- Joins an eye to a two-lug fork in a lift's arms and cylinders. Eight per lift, 320 a year.
- Datum: outer face of the near lug = 0, inward negative, mm.
- Lugs: 20 thick, bored 40, made separately and then welded, so their bores are slightly out of line.
- Eye: 70 wide. In arm forks it runs on two bronze bushes, 32 long, one from each side. The far lug ends at −121 there, and at −116 in cylinder forks.
- A lock plate, 6 thick, lies on the near lug's face with its edge 15 from the pin's axis. It must stop the pin turning and sliding.
- Grease: from an M10×1 nipple at the near end to the eye's middle, −60.5 in arm forks.
- Up to 20 may stand out at the near end.
- Load: up to 73 kN across the pin, with slow swings.

At 73 kN the pin is a short beam. Each half of the load acts up to 31.5 inside a lug's middle, so 36.5 kN × 31.5 mm = 1,150 N m. At 39.8 diameter that gives about 186 MPa. 42CrMo4 has a wide margin there, and it can be induction hardened for the bronze bushes. The pin is turned, hardened and ground.

The diameter is 0.2 under the lugs' bores, because two welded lugs never line up exactly. A 2 mm chamfer at the far end helps it find the second lug.

It is 135 long: 121 through the fork and 14 standing out. The standing part carries a slot on one side, 6.5 wide and 5.4 deep. The lock plate drops in and stops both turning and sliding. The slot lies outside the loaded length, so it costs no strength where the pin bends.

The grease hole runs along the axis and turns out through the side at the eye's middle.

The part in CadQuery (millimetres):

```python
"""Pivot pin."""

import math
import cadquery as cq

ARM_WIDTH = 70
GAP = 3
SHIM_T = 2.5
SIDE_GAP = GAP + SHIM_T  # beside an arm's eye: the bush's flange, the shims and 0.5 of play
PIN_D = 40
PIN_PROUD = 14
PIN_LENGTH = 135
FORK_PLAY = 0.2  # of a pin through two lugs, which are bored first and then welded on a mandrel
KEEPER_T = 6
KEEPER_BITE = 5
KEEPER_PLAY = 0.5
GREASE_D = (9, 4)
GREASE_PAST = 4
NIPPLE_TAP = 10
LUG_T = 20
GREASE_Z = -LUG_T - SIDE_GAP - ARM_WIDTH / 2


def grease_way(mouth, outlet):
    """From an M10x1 nipple along a pin's axis, and out through its side."""
    r = GREASE_D[0] / 2
    end = outlet - GREASE_PAST
    point = r / math.tan(math.radians(140 / 2))
    along = (
        cq.Workplane("XZ")
        .polyline([
            (0, mouth),
            (5, mouth),
            (5, mouth - NIPPLE_TAP),
            (r, mouth - NIPPLE_TAP),
            (r, end),
            (0, end - point),
        ])
        .close()
        .revolve(360, (0, 0), (0, 1))
    )
    out = cq.Workplane("YZ").center(0, outlet).circle(GREASE_D[1] / 2).extrude(PIN_D)
    return along.union(out)


def make_pivot_pin():
    d = PIN_D
    pin = (
        cq.Workplane("XY", origin=(0, 0, PIN_PROUD - PIN_LENGTH))
        .circle((d - FORK_PLAY) / 2)
        .extrude(PIN_LENGTH)
        .faces("<Z").edges().chamfer(2)
        .faces(">Z").edges().chamfer(1)
    )
    keeper_slot = (
        cq.Workplane("XY")
        .box(2 * d, d, KEEPER_T + KEEPER_PLAY)
        .edges("|X").fillet(KEEPER_PLAY)
        .translate((0, d - KEEPER_BITE - KEEPER_PLAY, KEEPER_T / 2))
    )
    return pin.cut(keeper_slot).cut(grease_way(PIN_PROUD, GREASE_Z))


result = make_pivot_pin()
```
